Specify the fixed half of a small coreless motor for a servo, to be bought at 50,000 a year. Its rotor is a copper cup, 11.4 mm outside and 9.9 inside, on a 1 mm shaft; from the mounting face the cup runs 1.1 to 9.5 mm deep. The face seats against a plastic deck with a 3.96 mm bore, 1.1 mm deep, on the axis, and a 1.2 mm peg, 0.6 mm long, at 4.5 mm radius. The body sits in a 13.15 mm metal cradle that takes away 1.4 W. A 0.8 mm circuit board starts 12.2 mm below the face, with two 1 mm holes 7 mm apart, one each side of the axis, on a line through it at right angles to the peg's direction. On 6 V it must stall at 7.2 mN m and 3.15 A.

The cup turns between a magnet inside it and a steel can outside it, which closes the magnetic path. With 0.2 mm of air on each side of the cup, the magnet is 9.5 mm across and the can 11.8 inside. A 13 mm outside leaves a 0.6 mm can wall and 0.075 mm a side for adhesive in the cradle.

The magnet is 7 mm long and is carried from the front face, inside the cup. The body is 12 mm long, which leaves 0.2 mm above the board for an insulating film.

The 4 mm nose is 0.04 mm larger than the deck's bore, so it presses in until the face seats. One 1.25 mm hole takes the peg; since there is only one, the motor cannot go in with its polarity reversed. Two tags, 0.7 mm thick and 1.3 long, pass through the board and stand out 0.3 mm for soldering.

The part in build123d (millimetres):

```python
"""Motor. Steel can with the magnet on its bearing tube, and the plastic brush cap with two tags. The front face is z = 0."""

from typing import NamedTuple
from build123d import *

PLAY = 0.05
PEG_D = 1.2
PEG_OFFSET = 4.5


class Teeth(NamedTuple):
    """Involute spur teeth. tip_d is the turned blank; thinning comes off each tooth, for backlash."""
    module: float
    count: int
    shift: float
    tip_d: float
    thinning: float
    pressure_angle: float = 20

    @property
    def pitch_d(self):
        return self.module * self.count

    @property
    def root_d(self):
        return self.module * (self.count - 2.5 + 2 * self.shift)


MOTOR_PINION, FIRST_WHEEL = Teeth(0.3, 7, 0.6, 2.95, 0.015), Teeth(0.3, 34, -0.6, 10.44, 0.015)
THIRD_PINION, OUTPUT_WHEEL = Teeth(0.4, 11, 0.6, 5.55, 0.01), Teeth(0.4, 31, -0.6, 12.7, 0.01)
BREAK = 0.1
X_OUTPUT = 12.2
X_CENTRE = X_OUTPUT + (THIRD_PINION.pitch_d + OUTPUT_WHEEL.pitch_d) / 2
X_MOTOR = X_CENTRE + (MOTOR_PINION.pitch_d + FIRST_WHEEL.pitch_d) / 2
MOTOR_D, MOTOR_L, MOTOR_SHAFT_D, MOTOR_NOSE_D, MOTOR_NOSE_L = 13, 12, 1.0, 4, 1.0
MOTOR_EDGE_R = 0.5
MOTOR_CUP_D, MOTOR_CUP_BORE_D, MOTOR_AIR_GAP = 11.4, 9.9, 0.2
MOTOR_TAG_D, MOTOR_TAG_L, MOTOR_TAG_PITCH = 0.7, 1.3, 7
MOTOR_HOLES = [(X_MOTOR, side * MOTOR_TAG_PITCH / 2) for side in (-1, 1)]
ON_BASE = (Align.CENTER, Align.CENTER, Align.MIN)
HANGING = (Align.CENTER, Align.CENTER, Align.MAX)


def revolved(points, x=0):
    """A round body about an upright axis at x, from the (diameter, z) pairs of its section."""
    with BuildPart() as body:
        with BuildSketch(Plane.XZ):
            with BuildLine():
                Polyline([(x + d / 2, z) for d, z in points], close=True)
            make_face()
        revolve(axis=Axis((x, 0, 0), (0, 0, 1)))
    return body.part


can_bore, magnet_d = MOTOR_CUP_D + 2 * MOTOR_AIR_GAP, MOTOR_CUP_BORE_D - 2 * MOTOR_AIR_GAP
tube_d, shaft_bore, face_t = MOTOR_NOSE_D, MOTOR_SHAFT_D + 0.04, 0.7
with BuildPart() as motor:
    Cylinder(MOTOR_D / 2, MOTOR_L, align=HANGING)
    fillet(motor.edges().filter_by(GeomType.CIRCLE), MOTOR_EDGE_R)
    Cylinder(MOTOR_NOSE_D / 2, MOTOR_NOSE_L, align=ON_BASE)
    chamfer(motor.edges().sort_by(Axis.Z)[-1], BREAK)
    add(revolved([(0, MOTOR_NOSE_L), (shaft_bore, MOTOR_NOSE_L), (shaft_bore, -8.3), (magnet_d, -8.3), (magnet_d, -1.3), (tube_d, -1.3),
                  (tube_d, -face_t), (can_bore, -face_t), (can_bore, -10), (2.4, -10), (2.4, -11.3), (0, -11.3)]), mode=Mode.SUBTRACT)
    with Locations((PEG_OFFSET, 0, 0)):
        Hole((PEG_D + PLAY) / 2, face_t)
    with Locations([(0, y, -MOTOR_L) for _, y in MOTOR_HOLES]):
        Cylinder(MOTOR_TAG_D / 2, MOTOR_TAG_L, align=HANGING)

result = motor.part
```
